Requirements for the handhold that lifts the hot hood off a table-top oven:

- The hood weighs 1.9 kg; allow 60 N for a jerk. It is lifted with one hand, possibly in an oven glove.
- It stands on a flat phenolic collar, 100 mm across, whose top is level out to 21 mm radius. The collar lies over metal at about 95 °C, or 140 °C in a fault.
- An M5 steel screw rises 10.5 mm out of the collar on the axis. It is tightened from below and must survive being undone and tightened again.
- At most 50 mm high.
- 50,000 a year.

Heat and a repeated screw thread settle the construction. Phenolic stays hard and insulates, but a thread cut in it would crumble. So it is pressed round a blind brass insert, 8 mm across and 16 mm long. At 60 N the shear on the insert's surface is only 0.15 MPa (60 / (π x 8 x 16)).

The head is 59 mm across and overhangs the stem by nearly 11 mm, with 27 mm of height beneath for gloved fingers. The head is 9 mm thick with a fully rounded edge; the mould parts on its widest line.

A solid stem, about 37 mm across, would cure slowly. I core it from below, leaving a 16 mm boss round the insert and an outer wall of about 4 mm. Both end level and stand on the collar's flat. The taper of stem and core lets the moulding release. The whole knob is 36 mm high.

The model, in FreeCAD:

```python
"""Knob."""

import FreeCAD as App
import Part
from FreeCAD import Vector

boss_d = 16
knob_d, knob_h, head_h, stem_d = 59, 36, 9, 37
insert_d = 8
insert_h = 16

r, stem, neck = knob_d / 2, stem_d / 2, knob_h - head_h
axis = Vector(0, 0, 1)

outline = Part.makePolygon([
    Vector(r - head_h / 2, 0, knob_h),
    Vector(0, 0, knob_h),
    Vector(0, 0, 0),
    Vector(stem - 0.3, 0, 0),
    Vector(stem + 0.2, 0, neck),
    Vector(r - head_h / 2, 0, neck),
])
rim = Part.Arc(
    Vector(r - head_h / 2, 0, neck),
    Vector(r, 0, neck + head_h / 2),
    Vector(r - head_h / 2, 0, knob_h),
).toShape()
knob = Part.Face(Part.Wire(outline.Edges + [rim])).revolve(Vector(0, 0, 0), axis, 360)
neck_edges = [
    e for e in knob.Edges
    if isinstance(e.Curve, Part.Circle) and abs(e.Curve.Radius - (stem + 0.2)) < 1e-4
]
knob = knob.makeFillet(1.5, neck_edges)

# Cored stem, with a boss round the insert
core_outline = Part.makePolygon([
    Vector(boss_d / 2, 0, 0),
    Vector(boss_d / 2 + 0.6, 0, neck + 3),
    Vector(stem - 4.6, 0, neck + 3),
    Vector(stem - 4, 0, 0),
    Vector(boss_d / 2, 0, 0),
])
core = Part.Face(core_outline).revolve(Vector(0, 0, 0), axis, 360)
top_edges = [
    e for e in core.Edges
    if isinstance(e.Curve, Part.Circle) and abs(e.Curve.Center.z - (neck + 3)) < 1e-4
]
core = core.makeFillet(1.5, top_edges)
insert_bore = Part.makeCylinder(insert_d / 2, insert_h)

result = knob.cut(core).cut(insert_bore)
Part.show(result)
```
